A carrier has two track beams, and this member joins them near the front. It also holds up the front of a load platform and a tray of batteries. y is from the vehicle's middle, z from the ground, and x = 0 is the front face of the platform's posts.

- Beams: flat faces at y ±395.
- Two 40 × 40 posts stand on it at y ±130, from x −40 to 0, their feet at z 210.
- Two side rails, 60 × 60, meet it from behind at y ±330, z 150 to 210.
- The battery tray hangs ahead of x = 0 and grips it above and below.
- Loads: 5 kN down through the posts; 1.9 kN from the tray, 193 ahead of x = 0.
- Nothing below z 140. Outdoors.
- 150 a year.

The posts bend this member and the overhung tray twists it. A closed section suits both, so it is a rectangular steel tube, sawn square to 790 mm and welded between the beams.

A height of 60 brings it flush with the side rails above and below. It is 80 wide, which sets the posts flush with its front face and leaves room behind them. Their front walls stand over the tube's 6 mm corner radius, not on its flat, so the weld there must fill a groove that opens from 0.8 to 6 mm.

With a 3 mm wall the section has 15,000 mm³ in bending. Each post brings 2.5 kN, 265 mm from a beam: 660 N m, or 44 MPa. The tray's load, taken at mid-length, adds 1.9 × 0.79 / 4 = 0.375 kN m, or 25 MPa. It acts 233 mm from the tube's middle and twists it by 440 N m. The posts stand 20 mm ahead of that middle and add 5 × 20 = 100 N m. Even if one end took all of that, the shear would be 21 MPa. S235 has ample reserve for both, so no gussets are added.

The model, in CadQuery:

```python
"""Front cross tube. Here x runs along it from one end, and y = z = 0 is its middle line, which in the vehicle lies across at x -40, z 180."""

import cadquery as cq

GAUGE = 930
BEAM_W = 140
CROSS_TUBE = (80, 60, 3)


def tube_radius(section):
    return 2 * section[2]


FRONT_CROSS_L = GAUGE - BEAM_W
section = CROSS_TUBE
length = FRONT_CROSS_L

w, h, wall = section
outer = cq.Workplane("YZ").rect(w, h).extrude(length).edges("|X").fillet(tube_radius(section))
inner = (
    cq.Workplane("YZ")
    .rect(w - 2 * wall, h - 2 * wall)
    .extrude(length)
    .edges("|X")
    .fillet(tube_radius(section) - wall)
)

result = outer.cut(inner)
```
